- The right half of a drone's elevator. The left half is driven by the servo, and turns this one with it.
- Datum: hinge axis at the aircraft's centreline.
- The hinge is a fixed 3 mm carbon pin along the whole elevator.
- At the centreline this half is glued to the left one, which has a slot there: 8.2 mm long and 3 high, through a 0.9 mm end wall into its hollow, centred 11 mm behind the axis.
- A fixed lug, 3 mm thick, carries the pin just right of the centreline. It is 5.4 mm high and reaches 2.7 mm behind the axis.
- The tail's end piece stands 145 mm out.
- Ahead, the tailplane has a round hollow of 4.2 mm radius about the axis. The tail section is 7.4 mm thick at the hinge and ends 34 mm behind it.
- Swing 25° each way; air torque up to 0.02 N m.
- Outdoors, -20 to 40 °C. 60 a year.

With only 0.02 N m to carry, this half can be a thin shell; free turning with little play matters more.

The nose is a cylinder of 3.6 mm radius about the hinge, which keeps a 0.6 mm gap to the tailplane's hollow at every angle. Skins are 0.8 mm, and 0.9 mm round the nose. The outer end stops 0.6 mm short of the tail's end piece.

Only the outer 6 mm of the bore fits the pin closely, reamed to 3.07 mm. Beside the lug it is 3.3 mm over a length of 5.4 mm, and between the two the pin runs free in the hollow, so a slightly bent pin or shell doesn't bind.

At the centreline the nose is cut away round the fixed lug, with 0.6 mm beside it, and a 1 mm wall closes the shell behind the cut. A key, 8 mm long and 2.8 mm thick, reaches 4 mm into the left half and keeps both in one plane while the glue sets.

PA12 powder printing leaves the hollow without supports. The powder leaves by a 4.4 mm hole in the outer rib.

CAD program (CadQuery, mm):

```python
"""Elevator right. x runs forward, y to the left and z up; the hinge axis lies at x = -586, z = 11, and the centreline at y = 0."""

import math
import cadquery as cq

SKIN = 0.8
EDGE = 0.9                       # thickness of the trailing edges
BOOM_Z = 11
TAIL = (-516, -620, 0.10)        # nose, tail and relative thickness of the section


def foil_point(u, side, wall=0):
    """A point (x, z) of a NACA four-digit section, u squared along its chord, above (1) or below (-1), `wall` under the skin."""
    nose, tail, thick = TAIL

    def outer(v):
        s, chord = v * v, nose - tail
        half = 5 * thick * chord * (0.2969 * v - 0.126 * s - 0.3516 * s ** 2 + 0.2843 * s ** 3 - 0.1036 * s ** 4) + EDGE / 2 * s
        return cq.Vector(nose - s * chord, BOOM_Z + side * half)

    along = (outer(u + 0.001) - outer(u - 0.001)).normalized()
    return outer(u) + cq.Vector(-along.y, along.x) * (wall * side)


def foil_z(x, side):
    return foil_point(math.sqrt((TAIL[0] - x) / (TAIL[0] - TAIL[1])), side).y


def foil_points(side, wall=0, count=9):
    """Points from nose to tail; a room starts where its two sides part, and ends where it is 0.8 high."""
    high = lambda u: foil_point(u, 1, wall).y - foil_point(u, -1, wall).y
    first, last = 0, 1
    while wall and high(first + 0.002) < 0:
        first += 0.002
    while wall and high(last) < 0.8:
        last -= 0.002
    nose = (foil_point(first, 1, wall) + foil_point(first, -1, wall)) * 0.5
    return [nose, *(foil_point(first + (last - first) * k / (count - 1), side, wall) for k in range(1, count))]


def tailplane(y0, y1, wall=0):
    upper, lower = foil_points(1, wall), foil_points(-1, wall)
    steps = [float(k) for k in range(len(upper))]
    return (
        cq.Workplane("XZ", origin=(0, y0, 0))
        .spline(upper, parameters=steps)
        .lineTo(lower[-1].x, lower[-1].y)
        .spline(lower, parameters=steps)
        .wire()
        .extrude(y0 - y1)
    )


FAR = 700                        # beyond every piece


def block(x=(-FAR, FAR), y=(-FAR, FAR), z=(-FAR, FAR)):
    return (
        cq.Workplane("XY")
        .box(*(max(r) - min(r) for r in (x, y, z)), centered=False)
        .translate((min(x), min(y), min(z)))
    )


def about(middle, width):
    return middle - width / 2, middle + width / 2


SLIDE = 0.3
RIB = 0.9
POWDER_HOLE = 4.4                # lets the powder out of a hollow
HINGE_PIN = 3
END_GAP = 0.6
LUG = 3
HINGE_PLAY, HINGE_BUSH = 0.07, 6  # the bores that carry a control surface are reamed: their play and length

TAIL_Y = 145
TIP_Y = END_GAP - TAIL_Y         # outer end of the elevator
ELEVATOR_X = -586
ELEVATOR_R = foil_z(ELEVATOR_X, 1) - BOOM_Z - 0.1
ELEVATOR_KEY = (-597, 8, 2.8)


def tail_pin(y0, y1, d):
    return cq.Workplane("XZ", origin=(ELEVATOR_X, y0, BOOM_Z)).circle(d / 2).extrude(y0 - y1)


def elevator_key():
    x, long, thick = ELEVATOR_KEY
    return block(about(x, long), (-0.5, 4), about(BOOM_Z, thick))


# the hollow, with solid bushes left around the hinge pin at both ends
room = (
    tailplane(-RIB, TIP_Y + RIB, SKIN)
    .intersect(block((-FAR, ELEVATOR_X - 1)))
    .union(tail_pin(-RIB, TIP_Y + RIB, 2 * (ELEVATOR_R - SKIN - 0.1)))
    .cut(block((ELEVATOR_X - 4.4, FAR), (-LUG - HINGE_BUSH, 1)))
    .cut(block((ELEVATOR_X - 2.6, FAR), (-TAIL_Y, TIP_Y + HINGE_BUSH)))
)

powder_hole = (
    cq.Workplane("XZ", origin=(ELEVATOR_X - 5.2, TIP_Y + RIB + 0.5, BOOM_Z))
    .circle(POWDER_HOLE / 2)
    .extrude(RIB + 0.5)
)

result = (
    tailplane(0, TIP_Y)
    .intersect(block((-FAR, ELEVATOR_X)))
    .union(tail_pin(0, TIP_Y, 2 * ELEVATOR_R))
    .cut(room)
    .cut(tail_pin(1, -TAIL_Y, HINGE_PIN + HINGE_PLAY))
    .cut(tail_pin(1, TIP_Y + HINGE_BUSH, HINGE_PIN + SLIDE))
    .cut(powder_hole)
    .union(elevator_key())
    .cut(block((ELEVATOR_X - 3.4, FAR), (-LUG - END_GAP, 1)))
)
```
